One of two blades of a drone's propeller that turns clockwise, seen from above.
- Datum: the blade's upright pivot, 27 mm from the rotor's axis. The propeller measures 610 mm, so the tip lies 278 mm out.
- Pivot: a brass bush, 10 mm outside and 8.3 mm long, is to be held in the root.
- The blade swings freely by 91° each way. The hub's block has a flat face 15.3 mm inward of the pivot.
- Washers of 18 and 12 mm bear on the root's upper and lower side.
- Lift: 22 N a blade in hover at 4,000 rpm, 59 N at most at 6,600 rpm.
- Blades of a pair must match in weight.
- Grit, salt, sun, and careless handling by hirers; blades are a spare part.
- 900 a year of this hand.

Centrifugal pull sizes the root first. The blade weighs about 52 g with its centre 127 mm from the rotor's axis, so at 6,600 rpm it pulls 3.15 kN. The root is 30 mm wide and 5.8 mm thick, with an 18 mm boss as thick as the bush is long. That leaves 136 mm² beside the bush, or 23 MPa, and 38 MPa under it; bending by the lift is to be tested. The root's 15 mm radius clears the hub by 0.3 mm as it swings.

Glass-filled nylon is injection moulded round the bush, which repeats weight and shape well enough for pairing, and 900 a year carry the mould.

Seen from above, the blade is widest, 58 mm, close to the root and narrows to 10 at the tip; along the tilted section the widest chord is 61 mm. Pitch falls from 19° to 6°, because the tip moves faster through the air. Thickness falls from 5.8 to 1.4 mm, which keeps weight inboard. The trailing edge stays 0.8 mm thick so that the mould fills.

An unmarked blade would tell a hirer neither its hand nor its upper side. A blade of the other hand fits the same pivot and pushes the air up instead of down, and this one also fits upside down, with its trailing edge first; either can tip the drone over at take-off. So the letters CW, 5 mm tall and 0.3 mm proud, stand on the blade's upper side 35 mm from the pivot, where neither hub nor washer touches them. A spare goes on with its letters up, and they must match those of the blade that it replaces: where both blades of a hub are changed, two of the wrong hand would match each other. The designer of the other hand's blade is asked for the letters CCW in the same place and size.

The model, in build123d:

```python
"""Blade CW."""

import functools
import math
from build123d import *

PROP_D = 610
BLADE_PIVOT = 27
ROOT_W, ROOT_T, ROOT_L, BLADE_LAND = 30, 5.8, 15, 0.8
EYE_BOSS_D, EYE_BOSS_T = 18, 8.3  # 3.1 kN at 6600 rpm: 23 MPa beside the bush, 38 MPa under it
BLADE_BUSH_D = 10
MARK_X, MARK_PROUD = 35, 0.3
MARK = [  # the corners of the letters C and W, 5 tall
    [(-1.4, 2.5), (-3.4, 2.5), (-4.4, 1.5), (-4.4, -1.5), (-3.4, -2.5), (-1.4, -2.5), (-1.4, -1.6), (-3, -1.6), (-3.5, -1.1), (-3.5, 1.1), (-3, 1.6), (-1.4, 1.6)],
    [(-0.6, 2.5), (0.4, -2.5), (1.3, -2.5), (1.9, -0.3), (2.5, -2.5), (3.4, -2.5), (4.4, 2.5), (3.5, 2.5), (2.9, -0.6), (2.3, 1.7), (1.5, 1.7), (0.9, -0.6), (0.3, 2.5)],
]
BLADE_ROWS = [  # from the pivot, leading edge, chord as seen from above, pitch angle, upright thickness
    (30, 14, 40, 14, 5.8),
    (48, 15, 58, 19, 4.8),
    (72, 15, 57, 16, 4.5),
    (121, 14, 50, 11, 3.9),
    (186, 12, 40, 8, 3.1),
    (262, 9, 28, 6, 2.2),
    (PROP_D / 2 - BLADE_PIVOT, 8, 10, 6, 1.4),
]


def tan(degrees):
    return math.tan(math.radians(degrees))


def blade_skins(row):
    """Points on the upper and lower skin of one section, from leading to trailing edge."""
    x, lead, chord, pitch, thick, land = row
    shares = [(1 - math.cos(math.pi * k / 10)) / 2 for k in range(11)]
    swell = lambda u: (thick - land) * 2.6 * math.sqrt(u) * (1 - u)
    camber = lambda u: (lead - chord * u) * tan(pitch) + 0.16 * chord * u * (1 - u) * (thick > land)
    return [[Vector(x, lead - chord * u, camber(u) + side * (land + swell(u)) / 2) for u in shares] for side in (1, -1)]


def skin_edge(points):
    return Edge.make_spline(points, parameters=list(range(len(points))))


BLADE_SECTIONS = [(ROOT_L, ROOT_W / 2, ROOT_W, 0, ROOT_T, ROOT_T), *[(*row, BLADE_LAND * (3 if k == 0 else 1)) for k, row in enumerate(BLADE_ROWS)]]


def blade_section(row):
    upper, lower = blade_skins(row)
    return Wire([skin_edge(upper), Edge.make_line(upper[-1], lower[-1]), skin_edge(lower[::-1]), Edge.make_line(lower[0], upper[0])])


@functools.cache
def make_blade_ccw():
    """It swings about z; its leading edge is toward +y. Blades are paired to 0.1 g."""
    with BuildPart() as blade:
        with BuildSketch():
            Circle(ROOT_W / 2)
            Rectangle(ROOT_L, ROOT_W, align=(Align.MIN, Align.CENTER))
        extrude(amount=ROOT_T / 2, both=True)
        Cylinder(EYE_BOSS_D / 2, EYE_BOSS_T)
        Hole(BLADE_BUSH_D / 2)
        add(Solid.make_loft([blade_section(row) for row in BLADE_SECTIONS], ruled=True))
    return blade.part


with BuildPart() as blade:
    add(make_blade_ccw())
    mirror(about=Plane.XZ, mode=Mode.REPLACE)
    lifted = Pos(0, 0, MARK_PROUD) * blade.part
    for letter in MARK:  # its top follows the blade's skin, and its walls stand upright, so that the mould opens
        with BuildPart(mode=Mode.PRIVATE) as raised:
            with BuildSketch(Pos(MARK_X, 0)):
                Polygon(*letter, align=None)
            extrude(amount=10, both=True)
            add(lifted, mode=Mode.INTERSECT)
        add(raised.part)

result = blade.part
```
